Design the fixed housing of a drive wheel's bearings for a transport robot. Two per robot, 200 a year. Distances run outward from the outer face of the arm that holds it.

- The arm is 20 mm thick, with a 76 mm bore. Around it, on a 100 mm circle, are four M8 threads and, between them, four 9 mm holes for screws that go on into a gearbox behind the arm.
- Two taper roller bearings, 40 × 68 × 19, sit back to back. The backs of their outer rings are at 43 and 67 mm.
- A lock nut, 58 mm across, turns at 2 to 24 mm and is tightened from the arm's side.
- Outside the bearings comes a 50 × 72 × 8 shaft seal. The turning flange beyond it starts at 99 mm.
- The tyre's middle is at 96 mm. It carries 7.5 kN, and up to 2 kN sideways at a radius of 85 mm.
- Indoor dust.

All the working surfaces are round, so this is a turned part, made from thick-walled C45 tube in two chuckings. A 24 mm shoulder, bored to 60 mm, separates the two bearing seats and sets the outer rings' positions. The inner seat runs on at 68 mm to the open end, which lets the bearing and the 58 mm nut in from the arm's side.

A 75.96 mm spigot centres the part in the arm. The 10 mm flange has eight 9 mm holes: four screws hold it to the arm, and the other four clamp arm and gearbox together.

The body is 82 mm across. At the flange's root the moment is 7,500 × 86 + 2,000 × 85 = 815 N m, which gives about 29 MPa in an 82/68 mm tube. The wall is thus set by stiff bearing seats rather than strength.

The seal's recess ends at 97 mm, 2 mm short of the turning flange.

The part in CadQuery (millimetres):

```python
"""Hub carrier."""

import cadquery as cq

CLEAR = {3: 3.4, 4: 4.5, 5: 5.5, 6: 6.6, 8: 9, 10: 11}  # ISO 273 clearance holes; a hole of 3, 4, 5, 6, 8 or 10 is tapped
HUB_PCD = 100
CUP_SEAT = 67.97
HUB_CARRIER = [(75, -6), (75.96, -5.5), (75.96, -2), (75, -2), (75, 0), (117, 0), (118, 0.5), (118, 9.5), (117, 10), (82, 10), (82, 96), (80, 97),
               (73, 97), (72, 96), (72, 88), (69, 88), (CUP_SEAT, 87), (CUP_SEAT, 67), (60, 67), (60, 43), (CUP_SEAT, 43), (CUP_SEAT, -5), (69, -6)]


def section(profile):
    """Half the section of a turned piece."""
    return cq.Workplane("XZ").polyline([(d / 2, z) for d, z in profile]).close()


carrier = section(HUB_CARRIER).revolve(360, (0, 0, 0), (0, 1, 0))
bolt_holes = cq.Workplane("XY").polarArray(HUB_PCD / 2, 0, 360, 8).circle(CLEAR[8] / 2).extrude(10)

result = carrier.cut(bolt_holes)
```
